A small air cylinder needs a soft stop on each face of its piston, 60,000 a year in all. The stop sits in a round pocket of 15.6 mm diameter and 1.2 mm depth that widens to 16.4 mm over its deepest 0.7 mm, and it has to stay there by itself. On the front face, a 10 mm rod passes through its middle. It meets a flat metal cover and must hold the piston's face 0.6 mm off it. It stops 0.8 kg from 0.4 m/s, then carries 344 N at rest. Air arrives at the outer edge through a 1.5 mm hole and has to reach the middle while the stop is still pressed on the cover. Grease is present, and the cylinder is rated from -20 to 70 °C.

It must be springy, tough and proof against grease, which suits polyurethane (TPU) of about 90 Shore A. At this number a small injection mould pays.

The ring is 15.4 mm outside, 10.4 mm inside and 1.8 mm thick, so it stands 0.6 mm out of the pocket. A bead of 16.3 mm snaps past the 15.6 mm mouth, 0.35 mm a side, and its chamfered lower edge helps it in. The mould parts at the top of the bead, so there is no undercut.

Four channels 1.5 mm wide cross the face. Above the piston they open 4 × 1.5 × 0.6 = 3.6 mm², twice the area of the air hole. They are cut 0.9 mm deep, 0.3 mm below the piston's face, to stay open when the pads are squashed. The pads that remain cover 86 mm² and carry 344 N at 4 MPa.

The part in OpenSCAD (millimetres):

```openscad
// Bumper. Stands on its bead, at z = 0.

$fn = 96;

bumper_d = 15.4;
bumper_bore = 10.4;
bumper_t = 1.8;
bead_d = 16.3;
bead_t = 0.7;

channels = 4;
channel_w = 1.5;
channel_depth = 0.9;

eps = 0.01;

module ring() {
    bead_chamfer = (bead_d - bumper_d) / 2;
    rotate_extrude()
        polygon([
            [bumper_bore / 2, 0],
            [bead_d / 2 - bead_chamfer, 0],
            [bead_d / 2, bead_chamfer],
            [bead_d / 2, bead_t],
            [bumper_d / 2, bead_t],
            [bumper_d / 2, bumper_t],
            [bumper_bore / 2, bumper_t]
        ]);
}

module channel() {
    translate([bumper_d / 4, -channel_w / 2, bumper_t - channel_depth])
        cube([bumper_d / 2, channel_w, channel_depth + eps]);
}

difference() {
    ring();
    for (i = [0 : channels - 1])
        rotate([0, 0, i * 360 / channels])
            channel();
}
```
